A small servo for off-road model cars needs a lid under its electronics. Heights are from the underside, x from the body's middle toward the lead.

1. It matches a 39.5 x 20 mm case whose lower face is at 2.8 mm.
2. The case has M1.6 threads on 35.2 x 15.4 mm, and a recess 0.85 mm deep with end radius 8.1 mm, centred at x ±10.2.
3. The circuit board's underside is at 2.85 mm, and its ends are at x -15.9 and 15.4. The lid keeps it from dropping. Solder pins reach down to 2.4 mm.
4. Power transistors over an 11 x 11 mm area at x -10 pass their heat to the lid through a 1.2 mm soft pad of that size, with corners rounded to 2 mm.
5. The joint keeps out mud and splashes. At the lead end the case's lower face has a notch 6 mm wide, filled by a rubber grommet that the lid squeezes.
6. Screw heads, 1.6 mm high, may not stand proud.
7. 1,500 are needed a year.

The lid is a heat path as well as a closure, so it is milled from 6061-T6 and anodised. Outline, pads and screw holes are cut from below, the rest from above.

A pocket down to 1.2 mm makes room for the pad, the transistors and the solder pins. The rim round it ends at 2.8 mm, so the board can drop by only 0.05 mm.

At the two ends the rim rises to 3.25 mm and enters the case's recess with 0.03 mm play, which locates the lid. Between x ±16.1 it stays low, because the board lies there.

Outside the rim runs a groove 1 mm wide and 0.45 mm deep. It squeezes a 0.6 mm O-ring cord by 0.15 mm against the case; across the notch the cord presses on the grommet instead. Screw heads sink 1.7 mm. The servo stands on four corner pads and a band, all 0.4 mm high.

The model, in build123d:

```python
"""Bottom cover."""

from build123d import *

STANDING = (Align.CENTER, Align.CENTER, Align.MIN)
OUTPUT_X = 10.2
LENGTH, WIDTH, CORNER_R = 39.5, 20, 1
COVER_Z = 2.8
EDGE = 0.3
FINE_LEAD_IN = 0.15
PAD_H, PAD_SIZE, BAND_X, BAND_W = 0.4, 4.3, 3.2, 3.5
SCREW_PITCH = (35.2, 15.4)
SINK_DEPTH = 1.7
SMALL_CLEAR_D = 1.8
BOTTOM_SINK_D = 3.2
SEAL_GROOVE_DEPTH = 0.45
COVER_GROOVE_W = 1
RECESS_R = 8.1
COVER_FLOOR_Z = 1.2
COVER_POCKET_R = 7.3
COVER_LIP_X, COVER_LIP_Z, COVER_LIP_PLAY = 16.1, 3.25, 0.03


def level(z):
    return Plane.XY.offset(z)


def stadium(radius):
    """The outline of the case joints."""
    with BuildSketch(mode=Mode.PRIVATE) as outline:
        SlotCenterToCenter(2 * OUTPUT_X, 2 * radius)
    return outline.sketch


def body_outline():
    with BuildSketch(mode=Mode.PRIVATE) as outline:
        RectangleRounded(LENGTH, WIDTH, CORNER_R)
    return outline.sketch


def pads_outline():
    """What the bottom cover stands on: four corner pads and a band across."""
    with BuildSketch(mode=Mode.PRIVATE) as pads:
        with GridLocations(LENGTH, WIDTH, 2, 2):
            RectangleRounded(2 * PAD_SIZE, 2 * PAD_SIZE, CORNER_R)
        with Locations((BAND_X, 0)):
            Rectangle(BAND_W, WIDTH + 2)
    return pads.sketch


def face_at(part, z):
    """The largest level face at a height."""
    return part.faces().filter_by(Plane.XY).filter_by_position(Axis.Z, z - 1e-4, z + 1e-4).sort_by(SortBy.AREA)[-1]


lip_r = RECESS_R - COVER_LIP_PLAY
with BuildPart() as cover:
    with BuildSketch():
        add(body_outline())
    extrude(amount=COVER_Z)
    chamfer(face_at(cover, 0).edges(), EDGE)
    with BuildSketch():
        Rectangle(LENGTH + 1, WIDTH + 1)
        add(pads_outline(), mode=Mode.SUBTRACT)
    extrude(amount=PAD_H, mode=Mode.SUBTRACT)
    # seal groove, locating lip and pocket
    with BuildSketch(level(COVER_Z)):
        add(stadium(lip_r + COVER_GROOVE_W))
    extrude(amount=-SEAL_GROOVE_DEPTH, mode=Mode.SUBTRACT)
    with BuildSketch(level(COVER_LIP_Z)):
        add(stadium(lip_r))
    extrude(amount=COVER_FLOOR_Z - COVER_LIP_Z)
    chamfer(face_at(cover, COVER_LIP_Z).edges(), FINE_LEAD_IN)
    with BuildSketch(level(COVER_LIP_Z)):
        add(stadium(COVER_POCKET_R))
    extrude(amount=COVER_FLOOR_Z - COVER_LIP_Z, mode=Mode.SUBTRACT)
    # the lip stands at the two ends only, and the board lies between them
    with Locations((0, 0, COVER_Z)):
        Box(2 * COVER_LIP_X, WIDTH, COVER_LIP_Z - COVER_Z, align=STANDING, mode=Mode.SUBTRACT)
    with GridLocations(*SCREW_PITCH, 2, 2):
        Cylinder(BOTTOM_SINK_D / 2, SINK_DEPTH, align=STANDING, mode=Mode.SUBTRACT)
        Cylinder(SMALL_CLEAR_D / 2, COVER_Z, align=STANDING, mode=Mode.SUBTRACT)

result = cover.part
```
